Two castings form the gearbox of an electric actuator. This part seals the joint between them. Datum: the screw's axis, with y up towards the motor.
- Joint outline: a 72.4 mm wide neck from y 0, rounded about y 77.5; round the screw, a centred 78×58 mm rectangle with 6 mm corners and a 75 mm circle about y −1.25. The castings' rims are about 3 mm wide at the narrowest.
- M5 bolts at x ±33, y ±23 and at x 0, y 107; 3 mm dowels at x ±31.6, y 74.
- Gears cross the joint: a 61.3 mm wheel at y 42 and a 13.7 mm pinion at y 77.5. A 67 mm gear on the screw's axis lies beside the joint and is fitted first, so the gasket must pass over it.
- Thickness when bolted: 0.71 mm. The screw's end play of 0.1 mm is set across this joint, so the thickness must last.
- Grease inside, IP45 outside, −25 to 65 °C.
- 8,000 a year.

Any creep in this joint would change the screw's end play, which is only 0.1 mm. That rules out soft rubber. I use hard, nitrile-bound aramid sheet, 0.8 mm thick, which the bolts squeeze by 0.09 mm, or 11%, to the 0.71 mm asked for.

The part is flat and has one level, so a steel-rule die cuts it from sheet in one stroke.

It is a single closed ring that follows the castings' outline. Along the neck the strip is 3.2 mm wide. It widens into 12 mm pads at the top bolt and the two bolts beside the wheel, and into 9.4 mm pads at the dowels, so about 3 mm of sheet remains round every hole. The bolt pads come nearest to the wheel and clear it by 1.4 mm. Round the screw the opening is 68.6 mm across, so the gasket passes over the 67 mm gear, with 0.7 mm to spare at the bolt pads.

The dowel holes are 3.2 mm and locate the gasket; the 5.6 mm bolt holes are looser.

CAD program (build123d, mm):

```python
"""Joint gasket."""

from build123d import *

BOLT_X, BOLT_Y = 33, 23  # the four M5 bolts round the screw
M5_CLEAR = 5.6
GASKET_T = 0.8
MODULE = 1
PINION_TEETH, WHEEL_TEETH, CLUSTER_TEETH, OUTPUT_TEETH = 11, 60, 19, 65
CLUSTER_Y = MODULE * (CLUSTER_TEETH + OUTPUT_TEETH) / 2
MOTOR_Y = CLUSTER_Y + MODULE * (PINION_TEETH + WHEEL_TEETH) / 2
BOX_W, BOX_H, BOX_R = 78, 58, 6  # the rectangle round the screw
BULGE_D, BULGE_Y = 75, -1.25
NECK_W = 72.4
WALL = 3
ROOM_D = 70.8
TOP_BOLT_Y = MOTOR_Y + 29.5
DOWEL_D = 3
DOWELS = [(-31.6, 74), (31.6, 74)]


def corners(x, y):
    return [(x, y), (-x, y), (-x, -y), (x, -y)]


BOLTS = corners(BOLT_X, BOLT_Y)


def discs(d, places=((0, 0),), z=0):
    """Circles on the level z, for the outline, opening, pads and holes."""
    with BuildSketch(Plane.XY.offset(z)) as sketch:
        with Locations(*places):
            Circle(d / 2)
    return sketch.sketch


def square_end(inset=0):
    with BuildSketch() as sketch:
        RectangleRounded(BOX_W - 2 * inset, BOX_H - 2 * inset, BOX_R - inset)
    return sketch.sketch


def neck(inset=0):
    """The gearbox from the screw's axis up round the motor."""
    with BuildSketch() as sketch:
        Rectangle(NECK_W - 2 * inset, MOTOR_Y, align=(Align.CENTER, Align.MIN))
        with Locations((0, MOTOR_Y)):
            Circle(NECK_W / 2 - inset)
    return sketch.sketch


with BuildPart() as gasket:
    with BuildSketch():
        add([neck(), square_end(), discs(BULGE_D, [(0, BULGE_Y)])])
        with BuildSketch(mode=Mode.SUBTRACT):
            add([neck(WALL + 0.2), discs(ROOM_D - 2.2)])
            add([discs(12, BOLTS[:2] + [(0, TOP_BOLT_Y)]), discs(DOWEL_D + 6.4, DOWELS)], mode=Mode.SUBTRACT)
        add([discs(M5_CLEAR, BOLTS + [(0, TOP_BOLT_Y)]), discs(DOWEL_D + 0.2, DOWELS)], mode=Mode.SUBTRACT)
    extrude(amount=GASKET_T)

result = gasket.part
```
